- Carries the magnet ring that tells a robot joint's drive where its rotor stands.
- Datum z = 0: the flat end of the brake's hub, on which a steel shim 35 × 45, chosen from 0.1 to 1 mm and nominally 0.5, is laid.
- Shaft: Ø34.93, smooth, ending at z 6.5. The ring has to turn with it at up to 2,424 rpm and come off for brake repairs.
- Magnet ring: 56 × 41 × 2, bonded on, its far face at z 8.5. A sensor chip sits 0.4 mm beyond, at radius 24.3.
- Fixed brake plate: bore 52, up to z 2.3.
- A hex key can reach in radially at z 4, from 0° and 120° only.
- Yearly need: 500. Dry, up to about 100 °C.

The ring must run true and at a set height; the load is next to nothing. A plain collar in 6061-T6 does it, turned from bar with the bore and the ring's seat cut in one holding.

The body is 48 mm across, 2 mm clear of the brake plate all round. Its 6.5 mm wall gives two M3 set screws a long thread. They sit 3.5 mm up, which is z 4 on the nominal shim, at 0° and 120° where the key can reach.

The ring's seat is 6 mm up. A pilot 40.98 mm across and 1.5 mm long centres the ring. It ends 0.5 mm short of the ring's face, so the magnet stays the nearest thing to the chip. With the nominal shim the ring's far face lies at z 8.5. Thinner or thicker shims move it either way.

The part in CadQuery (millimetres):

```python
"""Motor encoder hub.

Here z = 0 is the face that lies on the shim: z 0.5 in the brief, with the nominal shim.
"""

import cadquery as cq

SEAM = 0.2
EDGE = 0.3
SHIM_T = 0.5
SPIGOT_L = 2
SPLINE_W = 14
RING_L = 23
BRIM_T = 4.5
FLANGE_T = 7.5
HOUSING_L = 36.5
HOUSING_TOP = HOUSING_L + SPIGOT_L
MIDDLE_L = 28.5
BRAKE_SEAT = 9.5
COVER_L = 24
BRAKE_L = 9.5
BRAKE_GAP = 0.2
ARMATURE_T = 2.8
DISC_T = 1.5
LINING_T = 0.75
LINED_T = DISC_T + 2 * LINING_T
SENSOR_SIZE = (5, 5, 1)
SENSOR_GAP = 0.4
MAGNET_RING_BORE = 41
MAGNET_RING_T = 2
RING_PILOT_D, RING_PILOT_L, RING_SEAT_D = MAGNET_RING_BORE - 0.02, 1.5, 48
MOTOR_HUB_SCREW_Z = 3.5
SET_M = 3
SET_ANGLES = (0, 120)
BOARD_T = 1.6
POST_L = 7
BOARD_DEPTH = 7.4  # the drive board's top under the cover's face
Z_SPLINE = FLANGE_T
Z_RING = Z_SPLINE + SPLINE_W
Z_BRIM = Z_RING + RING_L
Z_HOUSING = Z_BRIM + BRIM_T
Z_MIDDLE = Z_HOUSING + HOUSING_TOP
Z_COVER = Z_MIDDLE + MIDDLE_L
Z_FACE = Z_COVER + COVER_L
Z_BRAKE = Z_MIDDLE + BRAKE_SEAT
Z_ARMATURE = Z_BRAKE + BRAKE_L + BRAKE_GAP
Z_COUNTER = Z_ARMATURE + ARMATURE_T + LINED_T
Z_MOTOR_HUB = Z_COUNTER + SHIM_T
Z_BOARD_TOP = Z_FACE - BOARD_DEPTH
Z_DRIVE_BOARD = Z_BOARD_TOP - BOARD_T
Z_ENCODER_BOARD = Z_DRIVE_BOARD - POST_L - BOARD_T
Z_MOTOR_RING = Z_ENCODER_BOARD - SENSOR_SIZE[2] - SENSOR_GAP - MAGNET_RING_T
TAIL_D = 35
MOTOR_HUB_SEAT = Z_MOTOR_RING - Z_MOTOR_HUB


def set_screw_holes(body, z, reach):
    hole = cq.Workplane("YZ").center(0, z).circle(SET_M / 2).extrude(reach)
    for angle in SET_ANGLES:
        body = body.cut(hole.rotate((0, 0, 0), (0, 0, 1), angle))
    return body


hub = (
    cq.Workplane("XY")
    .circle(RING_SEAT_D / 2)
    .extrude(MOTOR_HUB_SEAT)
    .faces(">Z")
    .edges()
    .chamfer(SEAM)
    .faces(">Z")
    .workplane()
    .circle(RING_PILOT_D / 2)
    .extrude(RING_PILOT_L)
    .faces(">Z")
    .workplane()
    .hole(TAIL_D)
    .faces("<Z or >Z")
    .edges()
    .chamfer(EDGE)
)
hub = set_screw_holes(hub, MOTOR_HUB_SCREW_Z, RING_SEAT_D / 2)

result = hub
```
